Two battery blocks stand end to end on 5 mm rubber pads in a vehicle's steel tray. A strap holds them down. This part, one along each long side, stops them sliding when the vehicle starts, brakes or hits something.

- Blocks: together 302 mm long, 98 mm wide, 95 mm high and 8.2 kg. Other makes may be 2 mm wider.
- Floor: 2 mm steel with three slots, 20.2 × 2.2 mm, at 100 mm pitch. Their centreline is 2.5 mm outside the block's nominal face.
- Room beside the blocks: 14 mm, up to the next unit.
- Load: a 3 g knock across the blocks, 241 N on one rail.
- 200 pieces a year, in a bay that may get damp.

A flat strip on edge is enough, so the rail is laser-cut from 2 mm mild steel, the same sheet as the floor it is welded to. The two are painted together after welding, against the damp. Three 20 mm tabs, 2 mm deep, drop into the slots and set its place without a jig.

Standing in those slots, its face is 1.5 mm from a nominal block, and still 0.5 mm from one that is 2 mm wider. At 22 mm high it overlaps the block by 17 mm above the pad.

The tabs are the weak section. With the whole 241 N at the top edge, they bend under 241 × 22 = 5.3 N m. Three tabs give 60 × 2²/6 = 40 mm³, so 133 MPa, against 235. The rail is 250 mm long, and its top corners are rounded to 5 mm so they don't catch hands or leads.

The part in build123d (millimetres):

```python
"""Battery rail. Stands on edge; its tabs are welded into the floor from below.
Drawn lying flat: y points up from the floor's top face at y = 0, and x = 0 is the middle slot."""

from build123d import *

SHEET = 2
SEAT_TAB = 20  # length of the tabs that seat the rail in the floor for welding
RAIL_L = 250
RAIL_H = 22
RAIL_TABS = (-100, 0, 100)


def mirrored(half):
    """Both halves of an outline that is symmetric about u = 0."""
    return half + [(-u, *rest) for u, *rest in reversed(half)]


def outline(points, plane=Plane.XZ):
    """A closed outline through corners (u, v); a third value is that corner's radius."""
    with BuildSketch(plane) as shape:
        Polygon(*[p[:2] for p in points], align=None)
        for u, v, *radius in points:
            if radius:
                fillet(shape.vertices().sort_by_distance((u, v, 0))[0], radius[0])
    return shape.sketch


with BuildPart() as rail:
    with BuildSketch():
        with Locations([(x, 0) for x in RAIL_TABS]):
            Rectangle(SEAT_TAB, 2 * SHEET)
        add(outline(mirrored([(RAIL_L / 2, 0), (RAIL_L / 2, RAIL_H, 5)]), Plane.XY))
    extrude(amount=SHEET)

result = rail.part
```
